A small rotary drive has a piston running in a cylinder that is open at both ends. One of these pieces closes each end, 1,200 a year in all.

Datum: the cylinder's axis at the block's end face.
- The block's end face is 35 × 34 mm. It reaches 25 mm to one side of the axis, 10 mm to the other, and 17 mm up and down.
- Four M3 threads, 7.5 mm deep: 20.5 mm to the wide side and 5.5 mm to the narrow side, each at 12.5 mm up and down.
- The bore is 12 mm. Round it lies a recess, 16 mm across and 1.15 mm deep, with an O-ring 13 × 1.5 that needs a flat face.
- The piston, 10.9 mm across its end, stops against this piece with up to 79 N and must start again from there by air.
- One M5 speed controller feeds the cylinder from outside.
- Air: up to 0.7 MPa. The drive travels on an arm, so weight counts.

Air inside the O-ring's recess pushes with 201 mm² × 0.7 MPa = 141 N. The two screws nearer the axis take most of it, 56 N each. Strength therefore doesn't set the thickness: the M5 port does. Six millimetres gives its thread a full hold and leaves 4 mm under the sunk M3 heads.

The piece is milled from 6061-T6 flat bar, which is light. Its outline matches the block's end.

The port sits on the cylinder's axis. Round it, on the inner face, lies a recess 9 mm across and 0.5 mm deep. The piston lands on the ring outside it, so air can spread under most of its end and start it again. Without the recess, only the port's 5 mm would push at first. The rest of the inner face stays flat and squeezes the O-ring by 0.35 mm. Both ends of the drive use the same piece.

The model, in FreeCAD:

```python
"""Wrist plate. The origin lies on the block's end face, 12 mm from the cylinder's axis toward the wide side; y points out, away from the block."""

import FreeCAD as App
import Part
from FreeCAD import Vector

Y = Vector(0, 1, 0)
SIDES = (-1, 1)
WRIST_BACK = -13
WRIST_FRONT = 22
WRIST_HALF_H = 17
WRIST_PLATE = 6
RACK_X = 12
PLATE_SCREWS = [(x, s * 12.5) for x in (-8.5, 17.5) for s in SIDES]
CLEAR = {3: 3.4, 4: 4.5, 5: 5.5, 6: 6.6, 8: 9, 10: 11}
CAP_HEADS = {3: (5.5, 2.5), 4: (7, 3), 5: (8.5, 4), 6: (10, 5), 8: (13, 6), 10: (16, 8)}  # across, key


def block(x0, x1, y0, y1, z0, z1):
    return Part.makeBox(x1 - x0, y1 - y0, z1 - z0, Vector(x0, y0, z0))


def hole(shape, d, at, way, depth):
    return shape.cut(Part.makeCylinder(d / 2, depth, at, way))


def screw_hole(shape, size, at, way, depth, sunk=0):
    shape = hole(shape, CLEAR[size], at, way, depth)
    if sunk:
        shape = hole(shape, CAP_HEADS[size][0] + 1, at, way, sunk)
    return shape


part = block(WRIST_BACK, WRIST_FRONT, 0, WRIST_PLATE, -WRIST_HALF_H, WRIST_HALF_H)
for x, z in PLATE_SCREWS:
    part = screw_hole(part, 3, Vector(x, WRIST_PLATE, z), -Y, WRIST_PLATE, sunk=2)
part = hole(part, 5, Vector(RACK_X, WRIST_PLATE, 0), -Y, WRIST_PLATE)
part = hole(part, 9, Vector(RACK_X, 0, 0), Y, 0.5)  # lets the air under the piston at its stop

result = part.removeSplitter()
Part.show(result)
```
